Inside each fork of a pallet truck, a strut carries the lifting force from the heel to the roller bracket near the tip.

- Pins at its two end fittings are 798 mm apart.
- Front fitting: M24 × 3 right-hand thread, open from 37 to 85 mm behind its pin.
- Rear fitting: M20 × 1.5 right-hand thread. Its mouth is 65 mm ahead of its pin, and the thread is 37 mm deep. A 6 mm high nut locks against the mouth.
- Compression: 41 kN at worst.
- The fork's top sheet is 18 mm above the line between the pins.
- The span must adjust by 3 mm either way with both pins in place and the truck's forks raised. A fitter reaches only the rear end, from below, with a round bar.
- Indoors, some dust and damp.
- Yearly need: 300.

Buckling sets the diameter. A 32 mm bar has an ideal buckling load of π² × 210 000 × 51 500/798² = 168 kN, four times the load, and stays 2 mm under the fork's top sheet.

Bright C45 bar is used at its full diameter, so only the ends are turned. The smallest section is the core of the M20 thread, 259 mm², at 41 000/259 = 158 MPa.

Both threads are right-handed, so a turn screws one end in and the other out. The span changes by the difference in pitch, 1.5 mm, and two turns give the 3 mm. At mid-setting 38 mm are engaged in front and 28 mm at the rear. The threads are 55 and 45 mm long, to leave room for that travel and the nut.

Two 8 mm cross holes stand at right angles, 65 and 80 mm from the rear end. A bar finds a new hold every quarter turn. Zinc plating keeps the threads free.

The model, in CadQuery:

```python
"""Push rod. Its origin is the front fitting's pin, and z points to the rear one. To level the raised forks it is turned in place, by a tommy bar from below."""

import math
import cadquery as cq

SHAFT = (510, 110)
PUSH_ARM = 54
PUSH_ANGLE = 23
KNUCKLE = 30.5
KNUCKLE_ANGLE = 6
PUSH_PIN = (SHAFT[0] - PUSH_ARM * math.sin(math.radians(PUSH_ANGLE)), SHAFT[1] - PUSH_ARM * math.cos(math.radians(PUSH_ANGLE)))
PIVOT = (1290, 31)
KNUCKLE_PIN = (PIVOT[0] - KNUCKLE * math.sin(math.radians(KNUCKLE_ANGLE)), PIVOT[1] + KNUCKLE * math.cos(math.radians(KNUCKLE_ANGLE)))
ROD_SPAN = math.dist(PUSH_PIN, KNUCKLE_PIN)
ROD_D = 32
ROD_THREADS = ((24, 55), (20, 45))  # front and rear, across and long; their pitches differ, so a turn of the rod changes its span by 1.5 mm
CLEVIS_L = 85
ROD_SOCKET = (30, 65)
ROD_START, ROD_END = CLEVIS_L - 38, ROD_SPAN - ROD_SOCKET[1] + 28  # screwed in so far, it has two turns each way: 13 mm at the rollers
TOMMY_D, TOMMY_AT = 8, (65, 80)  # from the rod's rear end

(front, front_l), (rear, rear_l) = [(d / 2, length) for d, length in ROD_THREADS]
r, neck, waist = ROD_D / 2, ROD_START + front_l, ROD_END - rear_l
rod = (
    cq.Workplane("XZ")
    .polyline([
        (0, ROD_START),
        (front - 2, ROD_START),
        (front, ROD_START + 2),
        (front, neck),
        (r, neck + r - front),
        (r, waist - r + rear),
        (rear, waist),
        (rear, ROD_END - 1),
        (rear - 1, ROD_END),
        (0, ROD_END),
    ])
    .close()
    .revolve(360, (0, 0), (0, 1))
)
for back, plane in zip(TOMMY_AT, ("YZ", "XZ")):
    rod = rod.cut(
        cq.Workplane(plane, origin=(0, 0, ROD_END - back))
        .circle(TOMMY_D / 2)
        .extrude(ROD_D, both=True)
    )

result = rod
```
